Inside a robot's joint drive, a thin rod turns with the output and carries a disc magnet on its end, which a sensor on the same axis reads. This piece holds the magnet on the rod, within 0.2 mm of the rod's axis, and must not disturb the magnet's field. The rod is 3.98 mm in diameter; the magnet is 4 mm in diameter and 2 mm thick.

Measured from the magnet's free face, the rod ends at 2 mm. At 3 mm the hollow motor shaft begins, with a bore of 7.02 mm, and at 6.5 mm sits the small bearing that centres the rod. The shaft spins many times faster than the rod, so nothing may touch it. 450 are needed a year.

The magnet has to sit true on a rod of almost its own diameter, so a plain sleeve over both does the job. I turn it from 6061 bar: aluminium is not magnetic and leaves the field alone.

The bore is 4.1 mm, which leaves room for adhesive. At worst the sleeve sits askew and puts the magnet's middle 0.10 mm off the rod's axis, and the magnet's own play adds 0.05: 0.15 mm in all, inside the 0.2 allowed. At 6 mm long it covers the magnet's 2 mm and grips 4 mm of rod, and it stops 0.5 mm short of the bearing.

The outside is 5.5 mm. That leaves a wall of 0.7 mm, and 0.76 mm all round to the spinning shaft. There is no shoulder inside, so one drill makes the bore, and magnet and sleeve are set flush at the free end.

The part in build123d (millimetres):

```python
"""Encoder sleeve. Centres the output's magnet on the rod."""

import math
from build123d import *

ENCODER_ROD = 4
ENCODER_SLEEVE = (5.5, 6)


def outline(corners, chamfer=False):
    """A face through (u, v) corners; a third number is the corner's radius, or its chamfer."""
    spots, ends = [Vector(*c[:2]) for c in corners], []
    for k, c in enumerate(corners):
        p, size = spots[k], c[2] if len(c) > 2 else 0
        a, b = (spots[k - 1] - p).normalized(), (spots[(k + 1) % len(spots)] - p).normalized()
        half = math.radians(a.get_angle(b)) / 2
        back = size if chamfer or not size else size / math.tan(half)
        crown = p + (a + b).normalized() * (size / math.sin(half) - size) if size and not chamfer else None
        ends.append((p + a * back, crown, p + b * back))
    edges = []
    for (start, crown, end), following in zip(ends, ends[1:] + ends[:1]):
        if (end - start).length > 1e-6:
            edges.append(Edge.make_three_point_arc(start, crown, end) if crown is not None else Edge.make_line(start, end))
        if (following[0] - end).length > 1e-6:
            edges.append(Edge.make_line(end, following[0]))
    return Face(Wire(edges))


def turned(profile, at=Location(), mode=Mode.ADD):
    """Revolves (diameter, z) corners about the z axis of a place; a third number is a chamfer."""
    add(at * Solid.revolve(Plane.XZ * outline([(c[0] / 2, *c[1:]) for c in profile], chamfer=True), 360, Axis.Z), mode=mode)


def tube(outside, bore, start, end, chamfer=0, at=Location(), mode=Mode.ADD):
    turned([(bore, start), (outside, start, chamfer), (outside, end, chamfer), (bore, end)], at, mode)


outside = ENCODER_SLEEVE[0]
bore = ENCODER_ROD + 0.1
width = ENCODER_SLEEVE[1]
chamfer = 0

with BuildPart() as piece:
    tube(outside, bore, 0, width, chamfer)

result = piece.part
```
